The rear cross member of a spraying drone's frame joins two corner fittings. Datum: its middle; x across, z up.

- The fittings' shoulders are 220 mm apart. From each, two prongs reach 44 mm inward, one above the other: 25.5 wide, 10 thick, 55.5 over both. They are glued, and held by M6 screws from above and below at x = ±75 and ±96.
- A battery shelf on top takes two upright M5 through bolts at x = ±40.
- A tail case behind takes two M4 through bolts at x = ±70, z = 12.
- Hose fittings in front take one M4 screw each at x = ±98, z = -6.
- All bolts are tightened fully.
- Bending in the upright plane: 125 N m.
- Outdoors, with fertiliser dust.
- 2,000 a year.

The prongs want a hollow member, so I take box section, 30 x 60 with 2 mm walls. Its 26 x 56 inside leaves 0.25 mm a side for glue. In 6061-T6, 125 N m gives about 28 MPa where the holes weaken top and bottom, so the thin wall is enough.

The thin wall has two consequences. A tightened through bolt would crush it, so the M5 and M4 holes are reamed to 8 and 6 mm in the near wall only. A spacer sleeve enters there and stands on the far wall. And 2 mm holds fewer than three turns of M4, so the hose fittings get 6 mm holes for rivet nuts.

The tail bolts pass between the prongs. Everything is a straight cut or a round hole: sawn, drilled in a jig, then anodised against the fertiliser.

The part in CadQuery (millimetres):

```python
"""Rear beam."""

import cadquery as cq

BOTH = (1, -1)
CLEAR = {3: 3.4, 4: 4.5, 5: 5.5, 6: 6.6}  # ISO 273 clearance holes

BEAM_W, BEAM_H, BEAM_WALL, BEAM_R = 30, 60, 2, 2.5
NODE_X = 150
NODE_LEG = 40
SPIGOT_SCREWS = (NODE_LEG + 14, NODE_LEG + 35)
LONG_SLEEVE, SHORT_SLEEVE = (5.3, 8, BEAM_H - BEAM_WALL), (4.3, 6, BEAM_W - BEAM_WALL)  # keep through bolts from crushing the beams
COUPLING_X = 98
COUPLING_Z = 12
COUPLING_SCREW = -18
RIVET_NUT = (4, 6, 9, 10)
SHELF_BOLTS = (-40, 40)
TAIL_BOLTS = [(s * 70, 12) for s in BOTH]

half_length = NODE_X - NODE_LEG

top = cq.Workplane("XY", origin=(0, 0, BEAM_H / 2))
back = cq.Workplane("ZX", origin=(0, BEAM_W / 2, 0))
front = cq.Workplane("XZ", origin=(0, -BEAM_W / 2, 0))

bore = (
    cq.Workplane("YZ")
    .rect(BEAM_W - 2 * BEAM_WALL, BEAM_H - 2 * BEAM_WALL)
    .extrude(half_length, both=True)
    .edges("|X")
    .fillet(BEAM_R - BEAM_WALL)
)
beam = (
    cq.Workplane("YZ")
    .rect(BEAM_W, BEAM_H)
    .extrude(half_length, both=True)
    .edges("|X")
    .fillet(BEAM_R)
    .cut(bore)
)

beam = (
    beam.copyWorkplane(top)
    .pushPoints([(s * (NODE_X - along), 0) for along in SPIGOT_SCREWS for s in BOTH])
    .hole(CLEAR[6])
)

# The sleeve is pressed through the near wall and stands on the far one.
beam = (
    beam.copyWorkplane(top)
    .pushPoints([(x, 0) for x in SHELF_BOLTS])
    .cboreHole(CLEAR[5], LONG_SLEEVE[1], BEAM_WALL + 3)
)
beam = (
    beam.copyWorkplane(back)
    .pushPoints([(z, x) for x, z in TAIL_BOLTS])
    .cboreHole(CLEAR[4], SHORT_SLEEVE[1], BEAM_WALL + 3)
)

beam = (
    beam.copyWorkplane(front)
    .pushPoints([(s * COUPLING_X, COUPLING_Z + COUPLING_SCREW) for s in BOTH])
    .hole(RIVET_NUT[1], BEAM_WALL + 3)
)

result = beam
```
